A removable plastic centrifuge rotor needs a hard centre that locates it on the drive hub at 12,000 rpm and takes the clamp of its nut. With heights from the bench, the hub's taper is 15 mm across at 72.5 and narrows by 25 degrees per side to 9.4 mm at 78.5; an M6 stud continues above. The rotor offers a 17.9 mm socket, open below, with its ceiling at 79.5, and a 12.4 mm hole from there to its top face at 83. The nut's flange, 18 mm across, comes down from above. Tightening reaches 1 N m by hand and 2 N m with a spanner, about 1,700 N of clamp. The rotor is washed with soap and ethanol. Yearly need: 4,000.

Under a lasting clamp the plastic would creep and the nut would loosen, so the force must pass through metal alone. The neck therefore ends at 83.1 mm, 0.1 mm above the rotor's face, and the nut lands on brass.

Free-cutting brass turns quickly and stands washing. The inner cone matches the hub at 25 degrees per side, so it centres without play and still lets go. It starts at height 73, just above the taper's wide end.

The 18 mm outside is knurled and pressed into the 17.9 mm socket, up to a shoulder at 79.5. The 12 mm neck clears the rotor's hole by 0.2 mm all round, so only the socket locates the plastic. The 6.6 mm bore clears the M6 stud and leaves the centring to the taper. At the neck's foot the cone leaves a section of 57 mm², which sees about 30 MPa at 1,700 N.

The model, in OpenSCAD:

```openscad
// Rotor bush. Knurled outside. It takes the nut's clamp straight to the hub's taper, so that no plastic can creep under it

$fn = 96;

ROTOR_BOSS_Z = 83;
BUSH_D = 18;
BUSH_Z = 73;
BUSH_H = 6.5;
BUSH_NECK = 12;
BUSH_BORE = 6.6;
NUT_Z = ROTOR_BOSS_Z + 0.1;
HUB_D = 15;
SEAT_Z = 72.5;
SEAT_ANGLE = 25;
SEAT_TAPER = tan(SEAT_ANGLE);

r = BUSH_D / 2;
neck = BUSH_NECK / 2;
bore = BUSH_BORE / 2;
shoulder = BUSH_Z + BUSH_H;

rotate_extrude()
    polygon([
        [HUB_D / 2 - (BUSH_Z - SEAT_Z) * SEAT_TAPER, BUSH_Z],
        [r, BUSH_Z],
        [r, shoulder - 0.5],
        [r - 0.5, shoulder],
        [neck, shoulder],
        [neck, NUT_Z - 0.3],
        [neck - 0.3, NUT_Z],
        [bore, NUT_Z],
        [bore, SEAT_Z + (HUB_D / 2 - bore) / SEAT_TAPER]
    ]);
```
